Design the right-hand upright of the fork on which a robot's trunk pitches. It alone takes the gear's reaction, up to 103 N m. The datum is the pitch axis at the upright's inner face, x forward, z up. A 72 mm gear sits on that face (24 mm pilot, eight M4 on a 62 mm circle). So does a 40 mm motor at x −115, z −43 (15 mm pilot, three M3 on 32 mm), which slides 1 mm either way. Its shaft reaches 18 mm, and a 6 mm belt runs on the outside, 5 mm clear of the wall. The fork's base meets the inner face with M5 threads at x 0 and ±15 and 3 mm dowels at x ±25, all at z −81. Round ties to the other upright take M5 screws at (15, 45) and (−112, −80). One is made a year.

A single 7075 plate, 10 mm thick, carries gear, motor and base joint, so milling places the gear's seat and the motor's slots in one clamping.

The full thickness would spoil the belt drive: its far edge would lie 10 + 5 + 6 = 21 mm from the motor's face, beyond the 18 mm shaft. The outside is therefore recessed 4 mm round gear and motor. That leaves 6 mm of wall and brings the edge to 17 mm.

The gear sits in a lobe of 44 mm radius, above the joint with the base. If the screws' friction failed, the dowels, 50 mm apart, would take 103 / 0.05 = 2.1 kN each.

A brace runs back to the motor and down to the rear tie. It holds the motor against the belt's pull and, through the tie, keeps the two uprights from twisting. A window between the brace and the lower edge, and a 5 mm deep pocket below the gear, save weight.

The model, in build123d:

```python
"""Right cheek, the fork's right-hand upright. The brief's datum lies at x = 0, y = -76, z = 214 here; the outside faces -y."""

import math
from collections import namedtuple
from build123d import *

TRUNK_Z = 214
PITCH = {1.6: 0.35, 2: 0.4, 2.5: 0.45, 3: 0.5, 4: 0.7, 5: 0.8, 8: 1.25}
TAP_DRILL = {1.6: 1.25, 2: 1.6, 2.5: 2.05, 3: 2.5, 4: 3.3, 5: 4.2, 8: 6.8}
CLEAR = {1.6: 1.8, 2: 2.4, 2.5: 2.9, 3: 3.4, 4: 4.5, 5: 5.5}
COUNTERBORE = {2: 4.4, 2.5: 5.2, 3: 6.2, 4: 8, 5: 9.5}
LEAD_IN = 0.4
PILOT_PLAY = 0.1
DOWEL_SLIP = 3.02
Gear = namedtuple("Gear", "d length flange out_circle out_m out_n out_pilot case_circle case_m case_n case_pilot shaft plate thread grams tilt torque start race proud sunk", defaults=(0, 1, 0))
GEARS = {  # strain wave gear units with a crossed roller bearing and seals
    20: Gear(72, 38, 48, 34, 5, 8, 20, 62, 4, 8, 24, 8, 6, 8, 900, 91, 107, 0.069),  # the high-torque kind with the long cup: 64 N m on average
    17: Gear(64, 34, 40, 28, 4, 8, 16, 56, 3, 8, 24, 8, 6, 7, 620, 64, 71, 0.044),  # likewise: 51 N m on average
    14: Gear(54, 24, 34, 24, 4, 4, 12, 46, 3, 4, 18, 6, 6, 7, 350, 41, 20, 0.028),
    11: Gear(42, 22, 26, 18, 3, 4, 8, 35, 3, 4, 18, 6, 4, 6, 170, 9, 11, 0.011),
    5: Gear(22, 15, 14, 10, 2, 4, 4, 18, 2, 3, 8, 3, 3, 4, 30, 0.9, 0.9, 0.003),
    # For an axis without a fork: a flat gear set that a small motor can turn, in a wide bearing
    "17W": Gear(80, 24, 48, 36, 4, 8, 20, 72, 3, 12, 24, 6, 6, 7, 660, 124, 37, 0.051, race=58, proud=5.5, sunk=3),
    "11W": Gear(54, 24, 34, 24, 4, 4, 12, 46, 3, 4, 18, 6, 6, 7, 280, 41, 11, 0.011),
    "5W": Gear(30, 18, 20, 14, 2, 4, 6, 25, 2, 4, 18, 3, 3, 4, 65, 3.5, 0.9, 0.003)}
Motor = namedtuple("Motor", "d length encoder pilot shaft reach circle m n volts rpm torque grams")
MOTORS = {  # by watts; reach: of the shaft; circle: of the face screws, outside the pulley's flange; torque: lasting, N m
    150: Motor(40, 71, 12, 15, 6, 18, 32, 3, 3, 48, 7580, 0.187, 500),
    90: Motor(35, 71, 12, 13, 6, 18, 26, 2.5, 3, 48, 7500, 0.105, 360),
    60: Motor(30, 68, 11, 13, 4, 18, 22, 2.5, 3, 48, 8490, 0.088, 280),
    22: Motor(25, 43, 11, 10, 3, 16, 19, 2, 3, 48, 9600, 0.028, 135),
    4.5: Motor(16, 41, 5, 6, 2, 9, 13, 1.6, 2, 48, 12000, 0.0045, 42)}
Belt = namedtuple("Belt", "width thick lift")  # lift: from the wall to the belt, over the screw heads
BELTS = {3: Belt(6, 1.2, 5), 2: Belt(6, 0.9, 5), 1.5: Belt(3, 0.6, 2.8)}  # by pitch
BELT_SET = 1  # each motor, or its bridge, slides this far either way in slots, and is screwed down with its belt taut
BEARINGS = {"6002": (15, 32, 9), "6802": (15, 24, 5), "6800": (10, 19, 5), "684": (4, 9, 4), "626": (6, 19, 6)}
IDLER = "626"
Drive = namedtuple("Drive", "kind gear ratio watts pitch teeth axis face way centre motor peak idlers bridged key probe turn plug", defaults=(None, False, 180, None, 0, None))
WAIST_YAW = Drive("Waist yaw", "17W", 100, 22, 2, (60, 20), "z", 103, 1, (0, 0), (50, 0), 23.5, bridged=True, probe=180)
TRUNK_PITCH = Drive("Trunk pitch", 20, 160, 150, 3, (60, 20), "y", -76, 1, (0, TRUNK_Z), (-115, -43), 103)
PROBE = 4
BRIDGE_FEET = {60: 20, 22: 17, 4.5: 11.2}
MOTOR_BAY = 20.5  # radius of the pocket round the screws of a 150 W motor
YOKE_BASE, YOKE_HALF, YOKE_SCREWS, YOKE_DOWELS = 12, 30, (-15, 0, 15), (-25, 25)
CHEEK_R, CHEEK_THICK = 44, 10
YOKE_TIES = ((15, TRUNK_Z + 45), (-112, 134))
AXES = {"x": Vector(1, 0, 0), "y": Vector(0, 1, 0), "z": Vector(0, 0, 1)}


def sin(degrees):
    return math.sin(math.radians(degrees))


def cos(degrees):
    return math.cos(math.radians(degrees))


def spot(axis, w, u=0, v=0):
    """The point at w along the axis; u and v are the other two coordinates, in their order."""
    return Vector(*{"x": (w, u, v), "y": (u, w, v), "z": (u, v, w)}[axis])


def aim(axis, w, way, at=(0, 0), turn=0):
    """A place whose z points that way along the axis."""
    return Plane(spot(axis, w, *at), spot(axis, 0, cos(turn), sin(turn)), AXES[axis] * way).location


def polar(r, angle, centre=(0, 0)):
    return centre[0] + r * cos(angle), centre[1] + r * sin(angle)


def ring(d, n, centre=(0, 0), turn=0):
    return [polar(d / 2, turn + (k + 0.5) * 360 / n, centre) for k in range(n)]


def row(us, v):
    return [(u, v) for u in us]


def tangents(circles):
    """Where a line leaves each circle and meets the next, anticlockwise; a negative radius is passed on its other side."""
    runs = []
    for (x0, y0, r0), (x1, y1, r1) in zip(circles, circles[1:] + circles[:1]):
        out = math.degrees(math.atan2(y1 - y0, x1 - x0) - math.acos(max(-1, min(1, round((r0 - r1) / math.hypot(x1 - x0, y1 - y0), 12)))))
        runs.append((polar(r0, out, (x0, y0)), polar(r1, out, (x1, y1)), out))
    return runs


def wrapped(*circles):
    """The face inside a band laid round circles (u, v, radius)."""
    runs, edges = tangents(list(circles)), []
    for (x, y, r), (_, arrive, a0), (leave, end, a1) in zip(circles, runs[-1:] + runs, runs):
        if r:
            sweep = (a1 - a0) % 360 if r > 0 else -((a0 - a1) % 360)
            edges.append(Edge.make_three_point_arc(arrive, polar(r, a0 + sweep / 2, (x, y)), leave))
        if math.dist(leave, end) > 1e-4:
            edges.append(Edge.make_line(leave, end))
    return Face(Wire(edges))


def moved_in(points, by):
    """The corners of an anticlockwise polygon whose sides have moved inward; by: one size, or one for each corner."""
    corners = []
    for k, (a, b, c) in enumerate(zip(points[-1:] + points, points, points[1:] + points[:1])):
        n0, n1 = (Vector(p[1] - q[1], q[0] - p[0]).normalized() for p, q in ((a, b), (b, c)))
        shift = (n0 + n1) * ((by[k] if isinstance(by, list) else by) / (1 + n0.dot(n1)))
        corners.append((b[0] + shift.X, b[1] + shift.Y))
    return corners


def polygon(points, radius=0):
    """An anticlockwise polygon with rounded corners; a third number is that corner's own radius."""
    points, radii = list(points), []
    for a, b, c in zip(points[-1:] + points, points, points[1:] + points[:1]):
        left = (b[0] - a[0]) * (c[1] - b[1]) - (b[1] - a[1]) * (c[0] - b[0])
        radii.append(math.copysign(b[2] if len(b) > 2 else radius, left))
    return wrapped(*[(*centre, r) for centre, r in zip(moved_in(points, radii), radii)])


def box(u0, u1, v0, v1, radius=0):
    return polygon([(u0, v0), (u1, v0), (u1, v1), (u0, v1)], radius)


def disc(d, at=(0, 0)):
    return Face(Wire.make_circle(d / 2, Plane((*at, 0))))


def pad(axis, w0, w1, *faces, mode=Mode.ADD):
    """Extrudes sketches from w0 to w1 along the axis."""
    plane = {"x": Plane.YZ.offset(w0), "y": Plane.XZ.offset(-w0), "z": Plane.XY.offset(w0)}[axis]
    extrude([plane * face for face in faces], abs(w1 - w0), dir=AXES[axis] * math.copysign(1, w1 - w0), mode=mode)


def pocket(axis, w0, w1, *faces):
    pad(axis, w0, w1, *faces, mode=Mode.SUBTRACT)


def turned(profile):
    """The solid of a half section (radius, z) about z."""
    return Solid.revolve(Face(Wire.make_polygon([(r, 0, z) for r, z in profile])), 360, Axis.Z)


def holes(axis, w, way, points, profile):
    """Holes of a half section (radius, depth), entered at w and running that way."""
    tool = turned([(0, 0), *profile] + ([(0, profile[-1][1])] if profile[-1][0] else []))
    add([aim(axis, w, way, p) * tool for p in points], mode=Mode.SUBTRACT)


def drilled(axis, w, way, points, d, depth):
    holes(axis, w, way, points, [(d / 2, 0), (d / 2, depth)])


def seat(axis, w, way, points, d, depth):
    """An H7 bore with its lead-in."""
    holes(axis, w, way, points, [(d / 2 + LEAD_IN, 0), (d / 2, LEAD_IN), (d / 2, depth)])


def cleared(axis, w, way, points, m, depth, sunk=0):
    """Clearance holes, counterbored `sunk` deep."""
    head = [(COUNTERBORE[m] / 2, 0), (COUNTERBORE[m] / 2, sunk)] if sunk else []
    holes(axis, w, way, points, [*head, (CLEAR[m] / 2, sunk), (CLEAR[m] / 2, depth)])


def slotted(axis, w, way, points, wide, depth, angle):
    """Slots that let a motor slide along its belt."""
    pocket(axis, w, w + way * depth, *[wrapped(*[(*polar(s * BELT_SET, angle, p), wide / 2) for s in (1, -1)]) for p in points])


def thread_depth(m):
    return 2 * m + 1


def blind_thread(m):
    depth, core = thread_depth(m), TAP_DRILL[m] / 2
    floor = depth + 3 * PITCH[m]
    return [(m / 2, 0), (m / 2, depth), (core, depth), (core, floor), (0, floor + 0.6 * core)]


def tapped(axis, w, way, points, m, through=0):
    """Tapped holes: through a wall of that thickness, or blind with the drill's run-out."""
    if through:
        return drilled(axis, w, way, points, m, through)
    holes(axis, w, way, points, blind_thread(m))


def dowel_holes(axis, w, way, points, wall):
    drilled(axis, w, way, points, DOWEL_SLIP, wall)


def bearing_angle(d):
    return math.degrees(math.atan2(d.motor[1], d.motor[0]))


def along_belt(d, along, across=0):
    return polar(across, bearing_angle(d) + 90, polar(along, bearing_angle(d), d.centre))


def centres_of(d):
    return belt_centres(d.pitch, d.teeth, math.hypot(*d.motor), d.idlers)


def motor_at(d):
    return along_belt(d, centres_of(d))


def wall_of(d):
    """The face of the drive's wall on the belt's side."""
    return d.face - d.way * GEARS[d.gear].plate


def output_of(d):
    return d.face + d.way * GEARS[d.gear].length


def case_screws(d):
    return ring(GEARS[d.gear].case_circle, GEARS[d.gear].case_n, d.centre, bearing_angle(d) + d.turn)


def motor_screws(d):
    return ring(MOTORS[d.watts].circle, MOTORS[d.watts].n, motor_at(d), bearing_angle(d))


def idlers_of(d):
    return [along_belt(d, d.idlers[0], s * d.idlers[1]) for s in (-1, 1)] if d.idlers else []


def bridge_feet(d):
    return [along_belt(d, centres_of(d), s * BRIDGE_FEET[d.watts]) for s in (-1, 1)]


def probe_at(d, centre=None):
    return polar(GEARS[d.gear].d / 2 + PROBE / 2 + 0.6, d.probe, centre or d.centre)


def bridge_sizes(watts):
    """Gap under a motor bridge, its deck, and its screws."""
    belt = BELTS[1.5 if watts < 10 else 2]
    return 2 * belt.lift + belt.width, 3 if watts < 10 else 4, 2 if watts < 10 else 3


def drive_holes(d):
    """Pilots and screw holes for the gear, the motor and the idlers."""
    gear, motor, into = GEARS[d.gear], MOTORS[d.watts], (d.axis, d.face, -d.way)
    seat(*into, [d.centre], gear.case_pilot, gear.plate)
    cleared(d.axis, wall_of(d), d.way, case_screws(d), gear.case_m, gear.plate, gear.sunk)
    if d.bridged:
        tapped(*into, bridge_feet(d), bridge_sizes(d.watts)[2], gear.plate)
    else:
        slotted(*into, [motor_at(d)], motor.pilot + PILOT_PLAY, gear.plate, bearing_angle(d))
        slotted(*into, motor_screws(d), CLEAR[motor.m], gear.plate, bearing_angle(d))
    if d.idlers:
        tapped(*into, idlers_of(d), 4, gear.plate)
    if d.probe is not None:
        tapped(*into, [probe_at(d)], PROBE, gear.plate)


def pulley_r(pitch, teeth):
    return teeth * pitch / (2 * math.pi) - pitch / 8


def belt_circles(pitch, teeth, centres, idlers, out):
    """The circles that a belt runs round, at `out` from its toothed side."""
    thick, roller = BELTS[pitch].thick, BEARINGS[IDLER][1] / 2
    pinch = lambda s: [(idlers[0], s * idlers[1], out - roller - thick)] if idlers else []
    return [(0, 0, pulley_r(pitch, teeth[0]) + out), *pinch(-1), (centres, 0, pulley_r(pitch, teeth[1]) + out), *pinch(1)]


def belt_length(pitch, teeth, centres, idlers):
    """Along its cords."""
    circles = belt_circles(pitch, teeth, centres, idlers, pitch / 8)
    runs = tangents(circles)
    return sum(math.dist(a, b) + abs(r) * math.radians((math.copysign(1, r) * (out - before[2])) % 360) for (_, _, r), before, (a, b, out) in zip(circles, runs[-1:] + runs, runs))


def belt_centres(pitch, teeth, centres, idlers=None):
    """The nearest distance at which a belt of whole teeth is taut."""
    length = pitch * round(belt_length(pitch, teeth, centres, idlers) / pitch)
    for _ in range(4):
        centres += (length - belt_length(pitch, teeth, centres, idlers)) / 2
    return round(centres, 2)


YOKE_BOTTOM = output_of(WAIST_YAW)
YOKE_BOLTS, YOKE_PINS = (row(xs, YOKE_BOTTOM + YOKE_BASE / 2) for xs in (YOKE_SCREWS, YOKE_DOWELS))


def cheek(inside, outside, *brace):
    """An upright of the trunk yoke, with its brace to the rear."""
    top, tail = YOKE_TIES
    pad("y", inside, outside, wrapped((YOKE_HALF - 2, YOKE_BOTTOM + 2, 2), (YOKE_HALF + 20, TRUNK_Z - 48, -20), (0, TRUNK_Z, CHEEK_R), (*top, 8),
                                      (0, TRUNK_Z, CHEEK_R), *brace, (*tail, tail[1] - YOKE_BOTTOM)))
    cleared("y", outside, math.copysign(1, inside - outside), [*YOKE_BOLTS, *YOKE_TIES], 5, abs(outside - inside))
    dowel_holes("y", outside, math.copysign(1, inside - outside), YOKE_PINS, abs(outside - inside))


outside = TRUNK_PITCH.face - CHEEK_THICK
with BuildPart() as plate:
    cheek(TRUNK_PITCH.face, outside, (-68, TRUNK_Z + 2, -20), (*motor_at(TRUNK_PITCH), MOTOR_BAY + 3.5))
    pocket("y", outside, wall_of(TRUNK_PITCH), disc(2 * CHEEK_R - 10, TRUNK_PITCH.centre), disc(2 * MOTOR_BAY, motor_at(TRUNK_PITCH)))
    pocket("y", outside, TRUNK_PITCH.face, polygon([(-92, 137), (-34, 137), (-34, 170), (-52, 186), (-92, 182)], 7))
    pocket("y", outside, outside + 5, box(-24, 24, 143, 166, 7))
    drive_holes(TRUNK_PITCH)

result = plate.part
```
